Inside each foam wing of a survey aircraft, the outer spar has to hand its load to two joiner sleeves. Two ribs a side do this, standing fore and aft at x 379 and x 445 from the centre line. One shape must serve all four places, so 4,000 a year.

Stations run aft from the nose, heights from the chord plane. The sleeves are 13 mm across at station 450 and 11 mm at station 560, both square to the rib at height 0. The spar is 8 mm across, also at height 0, and runs back 0.41 mm for each mm outward. It crosses at station 465.5 at the inner place and 492.6 at the outer. A servo lead in an 8 mm groove passes just above height 0 at station 536. The lower skin lies at -13.6 at station 438 and -11.8 at station 571, the upper at +17.9 or more. Leave 3 mm for foam below. The worst pull-up puts 150 N on a rib.

150 N over an 8 mm spar in a 3 mm plate is about 6 MPa of bearing, which plywood takes and foam can't. Laser-cut plywood needs no tooling, and its grain runs along the chord, from sleeve to spar.

The rib has a round hole for each sleeve, with 0.1 mm of glue room all round. Both spar holes are in every rib, so one part fits all four places and the unused hole stays empty. They are slots 10.1 mm long and 8.2 high, because a spar that crosses at a slant needs extra length through 3 mm of thickness.

The lower edge rises from -10 at the front to -8.5 at the rear, following the skin and leaving at least 3.2 mm for foam. The upper edge stops at 14 and 12, which leaves room for a 9 by 8 mm window for the lead. Corners have a 5 mm radius.

The part in OpenSCAD (millimetres):

```openscad
// Spar rib. It has the spar's slanted hole for both of its places.

$fn = 96;

GLUE = 0.1;  // play of a glued seat
PLY = 3;
JOINERS = [[450, 12, 10], [560, 10, 8]];
SLEEVE_WALL = 0.5;
SPAR = [[373, 463], [950, 700]];
SPAR_D = 8;
// two ribs tie the spar to both sleeves
SPAR_RIBS = [379, 445];
SPAR_RIB = [[438, -10], [571, -8.5], [571, 12], [438, 14]];
LEAD_AT = 536;
LEAD_GROOVE = 8;

eps = 0.01;

slope = (SPAR[1][1] - SPAR[0][1]) / (SPAR[1][0] - SPAR[0][0]);
high = SPAR_D + 2 * GLUE;

// A face in plan, with round corners.
module plan(corners, radius) {
    offset(r = radius) offset(delta = -radius) polygon(corners);
}

module spar_rib_outline() {
    plan(SPAR_RIB, 5);
}

module slot(length, height) {
    hull()
        for (side = [-1, 1])
            translate([side * (length - height) / 2, 0]) circle(d = height);
}

module rounded_rectangle(width, height, radius) {
    offset(r = radius)
        square([width - 2 * radius, height - 2 * radius], center = true);
}

module rib() {
    difference() {
        linear_extrude(PLY) spar_rib_outline();

        translate([0, 0, -eps]) linear_extrude(PLY + 2 * eps) {
            for (joiner = JOINERS)
                translate([joiner[0], 0])
                    circle(d = joiner[1] + 2 * SLEEVE_WALL + 2 * GLUE);

            for (x = SPAR_RIBS)
                translate([SPAR[0][1] + (x - SPAR[0][0]) * slope, 0])
                    slot(high * norm([1, slope]) + PLY * slope, high);

            translate([LEAD_AT, LEAD_GROOVE / 2])
                rounded_rectangle(LEAD_GROOVE + 1, LEAD_GROOVE, 1);
        }
    }
}

rib();
```
